About 7 kg of electronics in a patrol robot's dry bay share one carrier, on four rubber mounts with M6 threads at ±180 mm along and ±105 mm across from its centre; bumps reach 3 g. Centres (along, across) and screw spacings, all M4 from above: router −150, −152 (134); computer −168, 0 (170 × 184); navigation −215, 155 (78); converter 40, −55 (144); fuses −60, 165 (104); relay 55, 170 (74); contactor 180, 160 (90); motor controller 205, 0 (90 × 184). A board box at 40, 70 is held from below by 4.2 mm screws, 154 × 104 mm apart. Cables leave ±290 × ±215 mm free, with 20 mm beneath. Fifty a year.

Many fixed hole positions and a small volume suit one laser-cut sheet with two bends. I use 3 mm 5052, which folds without cracking, 550 mm long and 403 mm wide, so it stays inside the cables.

Flat, the sheet would sag between the mounts. Both long edges are turned up to 22 mm, which makes it more than fifteen times as stiff along its length. They point up, so the 20 mm underneath stays free.

The units are screwed down from above, and nobody can hold a nut below once the shelf is in. Their twenty holes are therefore 5.4 mm, for M4 clinch nuts pressed in from underneath. The board box gets four 4.5 mm clearance holes, since its screws go in before the shelf is fitted. Four 6.6 mm holes take the mounts' screws.

The model, in build123d:

```python
"""Equipment shelf. Its own x runs across the robot to the right, its y forward; z = 0 is its underside.

The places along the robot count from the front axle toward the tail: the shelf's centre, 0, 0 in the brief, is at 600 there, which is y = -600 on the part.
"""

from build123d import *

SIDES = (-1, 1)  # left, right
CLEAR = {3: 3.4, 4: 4.5, 5: 5.5, 6: 6.6, 8: 9, 10: 11, 12: 13.5, 16: 17.5}  # clearance holes, ISO 273
BEND_R = 1.5
RAIL_Y = 105
CLINCH_NUTS = {4: (5.4, 7.9, 2), 6: (8.7, 11, 4)}  # hole, body, height
CLINCH_HOLE = {d: hole for d, (hole, _, _) in CLINCH_NUTS.items()}
BUFFER_X = (420, 780)
SHELF_X, SHELF_HALF, SHELF_T = (325, 875), 200, 3
UNITS = {
    "Router": ((450, -152), (120, 70, 36), (134, 0)),
    "Computer": ((432, 0), (200, 170, 70), (170, 184)),
    "Navigation unit": ((385, 155), (64, 64, 22), (78, 0)),
    "Converter": ((640, -55), (130, 80, 42), (144, 0)),
    "Fuse holder": ((540, 165), (90, 32, 30), (104, 0)),
    "Precharge relay": ((655, 170), (60, 32, 30), (74, 0)),
    "Contactor": ((780, 160), (76, 54, 60), (90, 0)),
    "Traction controller": ((805, 0), (110, 170, 50), (90, 184)),
}
BOX_AT = (640, 70)
BOX = (164, 114, 46)
BOX_SCREWS = [(a * (BOX[0] / 2 - 5), b * (BOX[1] / 2 - 5)) for a in SIDES for b in SIDES]
Y = Vector(0, 1, 0)
Z = Vector(0, 0, 1)


def way_at(points, k):
    """The direction of a row of points at one of them."""
    before, here, after = (Vector(points[min(max(k + n, 0), len(points) - 1)]) for n in (-1, 0, 1))
    return sum((step.normalized() for step in (here - before, after - here) if step.length), Vector()).normalized()


def folded(line, t):
    """The section of sheet that is bent along this middle line (x, z), with an inside radius of 1.5 t."""
    rims, bends = [], []
    for side in SIDES:
        rim = []
        for k, point in enumerate(line):
            way, leg = way_at(line, k), (Vector(line[max(k, 1)]) - Vector(line[max(k, 1) - 1])).normalized()
            rim.append(Vector(point) + Z.cross(way) * (side * t / 2 / way.dot(leg)))
            if 0 < k < len(line) - 1:
                bends.append((rim[-1], BEND_R * t + t * (side * leg.cross(way).Z < 0)))
        rims.append(rim)
    with BuildSketch(Plane.XZ) as section:
        Polygon(*[(p.X, p.Y) for p in rims[0] + rims[1][::-1]], align=None)
        for corner, radius in bends:
            fillet(section.vertices().sort_by_distance(corner)[0], radius)
    return section.sketch


def channel(half, height, t):
    """The middle line of a tray with both edges turned up."""
    return [(-half, height), (-half, t / 2), (half, t / 2), (half, height)]


UNIT_SCREWS = {name: sorted({(a * dx / 2, b * dy / 2) for a in SIDES for b in SIDES}) for name, (_, _, (dx, dy)) in UNITS.items()}
SHELF_SCREWS = [(UNITS[name][0][0] + x, UNITS[name][0][1] + y) for name, screws in UNIT_SCREWS.items() for x, y in screws]
BUFFERS = [(x, side * RAIL_Y) for side in SIDES for x in BUFFER_X]
SHELF_LINE = channel(SHELF_HALF, 22, SHELF_T)

with BuildPart() as shelf:
    extrude(Pos(0, -SHELF_X[0], 0) * folded(SHELF_LINE, SHELF_T), amount=SHELF_X[1] - SHELF_X[0], dir=-Y)
    with BuildSketch(Plane((0, 0, 0), x_dir=-Y, z_dir=Z)):
        with Locations(*SHELF_SCREWS):
            Circle(CLINCH_HOLE[4] / 2)
        with Locations(BOX_AT), Locations(*BOX_SCREWS):
            Circle(CLEAR[4] / 2)
        with Locations(*BUFFERS):
            Circle(CLEAR[6] / 2)
    extrude(amount=SHELF_T, mode=Mode.SUBTRACT)

result = shelf.part
```
